Last gear in a small drive. It meshes with an 18-tooth pinion, module 0.5, 20° pressure angle, at 15.75 mm centres, and must turn 2.5 times slower.

Measure from the rear face of the bearing's inner ring, rearward. The inner ring is 10.6 mm across; the fixed outer ring starts at 10.8 mm and must not be touched. The shaft is 7.97 mm, with a 2.5 x 12 mm cross pin centred at 1.9 mm that drives it. A circlip 14 mm across its lugs has its front face at 5.2 mm and is 0.8 mm thick; it keeps the gear on. Another wheel turns past at 7.5 mm, so stop short of that.

Each stroke ends in a stall of 1.9 N m, either way round. It runs in grease at room temperature. 500 a year.

The ratio and the centres give 45 teeth on a 22.5 mm pitch circle. At stall the tooth load is 1.9 / 0.01125 = 169 N, repeated every stroke, so the gear is 16MnCr5: turned, slotted, hobbed, case-hardened and ground in the bore.

The teeth are 6 mm wide. A 10.4 mm hub stands 0.8 mm forward, touches only the inner ring and holds the toothed part clear of the outer one. The whole gear ends at 6.8 mm, 0.7 mm short of the next wheel.

A 2.55 mm slot, cut 3.3 mm deep from the hub's end, drops over the cross pin. It is 14.5 mm long with closed ends, so the pin can't work out sideways. At the back a 16 mm recess, 1.7 mm deep, takes the circlip within the gear's own width. Between slot and recess 1.8 mm of steel remains.

The part in CadQuery (millimetres):

```python
"""Output gear.

Origin: the rear face, 6.8 mm behind the bearing's inner ring. z runs forward, so the hub's end at z = 6.8 lies on that ring.
"""

import math
import cadquery as cq

LEAD = 0.3  # lead-in chamfers and broken edges
MODULE = 0.5
BACKLASH = 0.04
GEAR_TEETH = 45
GEAR_W, GEAR_HUB_L = 6, 0.8
GEAR_RECESS_D, GEAR_RECESS_L = 16, 1.7  # room for the circlip
GEAR_SLOT_L, GEAR_SLOT_DEEP = 14.5, 3.3  # takes the cross pin
PIN_SLOT = 2.55
BEARING_BORE = 8
COLLAR_D = 10.4


def gear_outline(teeth):
    """Involute teeth of 20 degrees; the first points along +x."""
    pitch = MODULE * teeth / 2
    base, root, tip = pitch * math.cos(math.radians(20)), pitch - 1.25 * MODULE, pitch + MODULE

    def involute(r):
        angle = math.acos(min(base / r, 1))
        return math.tan(angle) - angle

    def polar(r, angle):
        return (r * math.cos(angle), r * math.sin(angle))

    def flank(r, middle, side):
        return polar(r, middle + side * ((math.pi * MODULE / 2 - BACKLASH) / (2 * pitch) + involute(pitch) - involute(r)))

    step = 2 * math.pi / teeth
    radii = [root + (tip - root) * k / 4 for k in range(5)]
    outline = cq.Workplane("XY").moveTo(*flank(root, 0, -1))
    for middle in (k * step for k in range(teeth)):
        outline = (
            outline
            .spline([flank(r, middle, -1) for r in radii[1:]], includeCurrent=True)
            .threePointArc(polar(tip, middle), flank(tip, middle, 1))
            .spline([flank(r, middle, 1) for r in radii[-2::-1]], includeCurrent=True)
            .threePointArc(polar(root, middle + step / 2), flank(root, middle + step, -1))
        )
    return outline.close()


end = GEAR_W + GEAR_HUB_L
recess_r, bore_r, collar_r = GEAR_RECESS_D / 2, BEARING_BORE / 2, COLLAR_D / 2

# web and collar, overlapping the toothed ring
hub = (
    cq.Workplane("XZ")
    .polyline([
        (recess_r + 1, 0),
        (recess_r + 1, GEAR_W),
        (collar_r + 0.5, GEAR_W),
        (collar_r, GEAR_W + 0.5),
        (collar_r, end),
        (bore_r + LEAD, end),
        (bore_r, end - LEAD),
        (bore_r, GEAR_RECESS_L),
        (recess_r - 0.6, GEAR_RECESS_L),
        (recess_r, GEAR_RECESS_L - 0.6),
        (recess_r, 0),
    ])
    .close()
    .revolve(360, (0, 0, 0), (0, 1, 0))
)

gear = (
    gear_outline(GEAR_TEETH)
    .extrude(GEAR_W)
    .faces(">Z").workplane(origin=(0, 0, 0))
    .hole(GEAR_RECESS_D + 1)
    .union(hub)
    .faces(">Z").workplane(origin=(0, 0, 0))
    .slot2D(GEAR_SLOT_L, PIN_SLOT)
    .cutBlind(-GEAR_SLOT_DEEP)
)

result = gear
```
